Line and neutral each enter our power supply through one of these contacts, at up to 16 A and 230 V. Two per unit makes 120,000 a year.

The chassis clip takes a blade 5 mm high and 1.5 mm thick. Its middle is 6 mm above the circuit board, and its tip is 9.5 mm behind the board's rear edge. The clip presses on the two broad faces and resists entry with about 6 N.

A plastic wall fills the last 2.5 mm before the board's edge, with a slot 5.5 x 2 mm for the blade. The contact should rest against this wall, so that withdrawal doesn't pull on its joints alone. On the board, 1.6 mm thick, it has plated holes of 2.8 mm at 10.5 and 16.5 mm ahead of the edge. Up to 18.5 mm ahead of the edge is free for it.

Brass strip is stiff enough for a thin blade, and its higher resistance hardly matters over this length: about 0.17 mΩ from the legs to the tip, so 16² x 0.00017 = 0.04 W. The contact is blanked from 1.5 mm strip and tinned, which suits both the clip and the solder.

A body 16 mm long and 8.5 mm high stands on the board. It ends at the plastic wall, and only the 5 mm blade goes on through the slot, so the step below the blade rests on the wall when the module is pulled out.

Two legs, 2 mm wide, share the current: 16 / (2 x 2 x 1.5) = 2.7 A/mm², the highest in the part. The blade carries 2.1 A/mm².

The nose is bevelled at 20° on both broad faces down to 0.5 mm, and its corners are cut by 1.5 mm, so it enters the clip easily.

CAD program (FreeCAD, mm):

```python
"""Mains blade.

x runs to the rear, y up from the board's top, z across the thickness from its middle.
The origin is 18.5 mm ahead of the board's rear edge, at the front end of the body.
BOARD_END, BLADE_Y and BLADE_TIP are places along the module, all from one zero near its front.
"""

from math import radians, tan
import FreeCAD as App
import Part
from FreeCAD import Vector

BOARD_END = 555.5
BOARD_T = 1.6
HOUSING_H = 12
HOUSING_T = 2.5
BLADE_T = 1.5
BLADE_H = 5
BLADE_Y = 537
BLADE_TIP = 565
BLADE_LEG = 2
BLADE_LEGS = (2, 8)
NOSE_ANGLE = 20
LEAD_L = BOARD_T + 1.2


def prism(points, direction):
    """A closed outline, extruded along a vector."""
    return Part.Face(Part.makePolygon(points + points[:1])).extrude(direction)


def contact(legs, thickness, root, tip, low, high, leg, corner=1.5):
    """A flat contact that stands on the board, with solder legs and a blade."""
    outline = [
        (0, 0), (root, 0), (root, low),
        (tip - corner, low), (tip, low + corner),
        (tip, high - corner), (tip - corner, high),
        (0, high),
    ]
    blade = prism([Vector(x, y, -thickness / 2) for x, y in outline], Vector(0, 0, thickness))
    solder_legs = [
        Part.makeBox(leg, LEAD_L, thickness, Vector(y - leg / 2, -LEAD_L, -thickness / 2))
        for y in legs
    ]
    return blade.multiFuse(solder_legs).removeSplitter()


thickness = BLADE_T
tip = BLADE_TIP - BLADE_Y

blank = contact(
    BLADE_LEGS, thickness, BOARD_END - HOUSING_T - BLADE_Y, tip,
    (HOUSING_H - BLADE_H) / 2, (HOUSING_H + BLADE_H) / 2, BLADE_LEG,
)

# The nose tapers to a third of the thickness at the tip
nose = (thickness / 2 - thickness / 6) / tan(radians(NOSE_ANGLE))
outline = [
    (0, -thickness / 2), (tip - nose, -thickness / 2), (tip, -thickness / 6),
    (tip, thickness / 6), (tip - nose, thickness / 2), (0, thickness / 2),
]
profile = prism([Vector(x, -HOUSING_H, z) for x, z in outline], Vector(0, 2 * HOUSING_H, 0))

result = blank.common(profile).removeSplitter()
Part.show(result)
```
